We need the main body of a swinging contact crank, 120 a year, for transformer oil at -25 to 105 °C. Datum: the pivot axis and the face of a 38 mm thrust washer below.

- Pivot: two pressed bushes, 26.04 mm outside and 25 long. One starts at 0.5 mm height; the other hangs from a 34 mm collar seated at 87.
- Drive pin: axis at 89.5 mm radius, seat 12.725 h5 from 9 below datum upwards. A 4 × 22 spring pin crosses it 1 mm below datum, sunk at both ends. Stay above -12.
- Contact carrier: upright plane 27.5 mm from the axis, on the pin's side; foot 28 × 32; four 1/4-20 UNC screws, 16 across by 19 up, centred at 110.
- Above 91.5, keep 18 mm radius free.

The pin takes 280 N sideways at 22 below datum; the contacts return it at 89.5 radius, height 110.

The load enters low and leaves high, so a 38 mm hub joins an arm at its foot to a flange at its top. At 120 a year a sand casting avoids milling away most of a block. CuAl10 is strong for a cast bronze, and its machined foot can run on the washer.

The mould parts through both axes, so hub and boss need no draft on their round sides; flat sides have 1.5 degrees. 

The carrier's pull twists the flange. At 32 × 7.5 mm its root sees about 40 MPa of shear, and the tapped holes have more than one screw diameter of thread. A 42 degree gusset leads into the hub.

One 26 H7 bore takes both bushes. The 36 mm spot face clears the collar and spares the flange's root fillet. The boss is 25.4 mm across, twice its 12.7 H6 hole. The tightest pin still stresses it to about 225 MPa, near yield; this needs testing.

CAD program (FreeCAD, mm):

```python
"""Body."""

import math

import FreeCAD as App
import Part
from FreeCAD import Vector

HUB_D, HUB_L = 38, 87
CRANK_R = 89.5
ARM_TOP = 11
ARM_T_HUB, ARM_T_BOSS = 10, 8.5
ARM_W_HUB, ARM_W_BOSS = 37, 24.5  # widths
BOSS_D, BOSS_FOOT = 25.4, -9.5
FLANGE_FACE, FLANGE_T = -27.5, 7.5
FLANGE_W = 32
FLANGE_BACK = FLANGE_FACE + FLANGE_T
FLANGE_FOOT, FLANGE_TOP = 78.5, 128.5
GUSSET_ANGLE = 42
SEAT_D, SEAT_DEPTH, SEAT_R = 36, 2.5, 0.5  # spot face for the collar, which spares the root of the flange
RIM_D, RIM_DEPTH, RIM_ANGLE = 39, 1.5, 122  # chamfer round the seat, to each side until it runs into the gusset
BORE_D = 26  # one H7 housing for both bushes
MOUTH = 0.5  # chamfer of the fitted holes
DRAFT = 1.5
STOCK = 2.5
EDGE_R, BLEND_R, ROOT_R = 1.5, 3, 2
SCREW_D = 6.35
SCREW_Z, SCREW_ACROSS, SCREW_ALONG = 110, 16, 19
SCREWS = [(i * SCREW_ACROSS / 2, SCREW_Z + k * SCREW_ALONG / 2) for i in (-1, 1) for k in (-i, i)]
PIN_HOLE_D = 12.7  # the boss's hole
PIN_L = 49
CROSS_D, CROSS_Z = 4, -1
ORIGIN, Z_AXIS = Vector(0, 0, 0), Vector(0, 0, 1)


def off_parting(edges):
    """The edges that do not lie in the parting plane."""
    return [edge for edge in edges if edge.CenterOfMass.y < -0.01]


def root_edges(shape, x, radius, top):
    """The edges that run on an upright cylinder, between the ground and a height."""
    return [edge for edge in off_parting(shape.Edges)
            if 0 < edge.CenterOfMass.z < top
            and all(abs(math.hypot(v.X - x, v.Y) - radius) < 0.01 for v in edge.Vertexes)]


def drafted_wire(outline, depth, rounds):
    """The outline of a drafted block at a depth from the parting plane."""
    inset = depth * math.tan(math.radians(DRAFT))
    points = [Vector(x, -depth, z) for x, z in outline]
    corners = []  # one point each, or three on a round
    for i, point in enumerate(points):
        # Normals of the two sides, into the block
        before = Vector(0, -1, 0).cross(point - points[i - 1]).normalize()
        after = Vector(0, -1, 0).cross(points[(i + 1) % len(points)] - point).normalize()
        middle = before + after
        scale = 1 / (1 + before.dot(after))
        if i in rounds:
            centre = point + middle * (rounds[i] * scale)
            middle.normalize()
            corners.append([centre - normal * (rounds[i] - inset) for normal in (before, middle, after)])
        else:
            corners.append([point + middle * (inset * scale)])
    edges = []
    for i, corner in enumerate(corners):
        edges.append(Part.makeLine(corners[i - 1][-1], corner[0]))
        if len(corner) == 3:
            edges.append(Part.Arc(*corner).toShape())
    return Part.Wire(edges)


def drafted(outline, depth, rounds={}):
    """A block that stands on the parting plane, with draft on all its sides.

    The outline has (x, z) corners, counterclockwise. The rounds give the radius of
    corners by their index, negative in a hollow.
    """
    return Part.makeLoft([drafted_wire(outline, 0, rounds), drafted_wire(outline, depth, rounds)], True, True)


def half_cylinder(radius, x, foot, top):
    """An upright half cylinder, on one side of the parting."""
    left, right = Vector(x - radius, 0, foot), Vector(x + radius, 0, foot)
    arc = Part.Arc(left, Vector(x, -radius, foot), right).toShape()
    return Part.Face(Part.Wire([arc, Part.makeLine(right, left)])).extrude(Vector(0, 0, top - foot))


def half_arm():
    """The arm with its boss, on one side of the parting."""
    high = 2 * ARM_TOP
    # Arm, narrowing and thinning toward the boss
    plan = Part.makePolygon([
        Vector(0, 0, 0), Vector(-CRANK_R, 0, 0), Vector(-CRANK_R, -ARM_W_BOSS / 2, 0),
        Vector(0, -ARM_W_HUB / 2, 0), Vector(0, 0, 0)])
    arm = Part.Face(plan).extrude(Vector(0, 0, high))
    side = [(-CRANK_R, ARM_TOP - ARM_T_BOSS), (0, ARM_TOP - ARM_T_HUB), (0, HUB_L), (-CRANK_R, HUB_L)]
    arm = arm.common(drafted(side, HUB_D))
    flank = min(arm.Faces, key=lambda face: face.CenterOfMass.y)
    arm = arm.makeFillet(EDGE_R, [min(flank.Edges, key=lambda edge: edge.CenterOfMass.z)])
    # Boss
    arm = arm.fuse(half_cylinder(BOSS_D / 2, -CRANK_R, -high, high)).removeSplitter()
    arm = arm.makeFillet(ROOT_R, root_edges(arm, -CRANK_R, BOSS_D / 2, high - 1))
    # Drafted top, flush over arm and boss
    above = Part.makeBox(2 * CRANK_R, 2 * HUB_D, 2 * high, Vector(-1.5 * CRANK_R, -HUB_D, 0))
    above.rotate(ORIGIN, Vector(1, 0, 0), DRAFT)
    above.translate(Vector(0, 0, ARM_TOP))
    arm = arm.cut(above)
    top = max(arm.Faces, key=lambda face: face.CenterOfMass.z)
    rim = sorted(off_parting(top.Edges), key=lambda edge: edge.CenterOfMass.x)
    return arm.makeFillet(EDGE_R, rim[:-1])


def casting():
    """The body as the pattern forms it: solid, with stock on the faces that are machined."""
    front, deck, high = FLANGE_FACE - STOCK, HUB_L + SEAT_DEPTH, FLANGE_TOP + STOCK
    left, middle, slope = -CRANK_R - BOSS_D, -CRANK_R / 2, math.tan(math.radians(GUSSET_ANGLE))
    # Flange and gusset
    side = [(front, FLANGE_FOOT + STOCK * slope), (0, FLANGE_FOOT + FLANGE_FACE * slope),
            (0, high + STOCK), (front, high + STOCK)]
    cast = drafted(side, FLANGE_W / 2)
    cheek = min(cast.Faces, key=lambda face: face.CenterOfMass.y)
    cast = cast.makeFillet(EDGE_R, [min(cheek.Edges, key=lambda edge: edge.CenterOfMass.z)])
    cast = cast.cut(Part.makeBox(2 * HUB_D, 2 * HUB_D, HUB_D, Vector(-HUB_D, -HUB_D, high)))
    # Hub, blended into the gusset
    cast = cast.fuse(half_cylinder(HUB_D / 2, 0, BOSS_FOOT, high)).removeSplitter()
    cast = cast.makeFillet(ROOT_R, root_edges(cast, 0, HUB_D / 2, FLANGE_TOP))
    # Arm, blended into the hub
    cast = cast.fuse(half_arm()).removeSplitter()
    cast = cast.makeFillet(BLEND_R, root_edges(cast, 0, HUB_D / 2, 2 * ARM_TOP))
    # Drafted ends of boss and hub, and the back of the flange
    side = [(left, BOSS_FOOT - STOCK), (middle, BOSS_FOOT - STOCK), (middle, -STOCK), (HUB_D, -STOCK),
            (HUB_D, deck), (FLANGE_BACK, deck), (FLANGE_BACK, FLANGE_TOP), (left, FLANGE_TOP)]
    cast = cast.common(drafted(side, RIM_D / 2, {5: -ROOT_R, 6: ROOT_R}))
    flats = [face for face in cast.Faces if isinstance(face.Surface, Part.Plane)]
    cheek = min(flats, key=lambda face: face.CenterOfMass.y)
    # The round runs on along the back of the flange and the deck
    cast = cast.makeFillet(EDGE_R, [max(cheek.Edges, key=lambda edge: edge.CenterOfMass.z)])
    return cast.fuse(cast.mirror(ORIGIN, Vector(0, 1, 0))).removeSplitter()


body = casting()

# Machined faces: boss, hub foot, collar seat and flange; their tumbled edges are drawn sharp
body = body.cut(Part.makeCylinder(HUB_D, 2 * STOCK, Vector(0, 0, -2 * STOCK)))
body = body.cut(Part.makeCylinder(HUB_D, 2 * STOCK, Vector(-CRANK_R, 0, BOSS_FOOT - 2 * STOCK)))
seat = Part.makeCylinder(SEAT_D / 2, 2 * SEAT_DEPTH, Vector(0, 0, HUB_L))
seat = seat.makeFillet(SEAT_R, [edge for edge in seat.Edges if edge.CenterOfMass.z < HUB_L + 0.01])
body = body.cut(seat)
body = body.cut(Part.makeBox(2 * STOCK, HUB_D, HUB_L,
                             Vector(FLANGE_FACE - 2 * STOCK, -HUB_D / 2, SCREW_Z - HUB_L / 2)))

# Chamfer round the hub's top
tip, flank = HUB_L - RIM_DEPTH, 2 * SEAT_DEPTH
notch = Part.makePolygon([
    Vector(RIM_D / 2, 0, tip), Vector(RIM_D / 2 + flank, 0, tip + flank),
    Vector(RIM_D / 2 - flank, 0, tip + flank), Vector(RIM_D / 2, 0, tip)])
rim = Part.Face(notch).revolve(ORIGIN, Z_AXIS, 2 * RIM_ANGLE)
body = body.cut(rim.rotated(ORIGIN, Z_AXIS, -RIM_ANGLE))
rim_end = Part.makeCone(0, flank, flank, Vector(RIM_D / 2, 0, tip))
for angle in (-RIM_ANGLE, RIM_ANGLE):
    body = body.cut(rim_end.rotated(ORIGIN, Z_AXIS, angle))

# Housing of the bushes and pin hole, chamfered where the pieces go in
body = body.cut(Part.makeCylinder(BORE_D / 2, HUB_L))
body = body.cut(Part.makeCone(BORE_D / 2, BORE_D / 2 + MOUTH, MOUTH, Vector(0, 0, HUB_L - MOUTH)))
body = body.cut(Part.makeCone(BORE_D / 2 + MOUTH, BORE_D / 2, MOUTH))
pin_foot = Vector(-CRANK_R, 0, BOSS_FOOT)
body = body.cut(Part.makeCylinder(PIN_HOLE_D / 2, PIN_L, pin_foot))
body = body.cut(Part.makeCone(PIN_HOLE_D / 2 + MOUTH, PIN_HOLE_D / 2, MOUTH, pin_foot))

# Tapped holes of the flange
for y, z in SCREWS:
    body = body.cut(Part.makeCylinder(SCREW_D / 2, FLANGE_T, Vector(FLANGE_FACE, y, z), Vector(1, 0, 0)))

# Cross hole, drilled with the drive pin in place
body = body.cut(Part.makeCylinder(CROSS_D / 2, 2 * BOSS_D, Vector(-CRANK_R, -BOSS_D, CROSS_Z), Vector(0, 1, 0)))

result = body
Part.show(result)
```
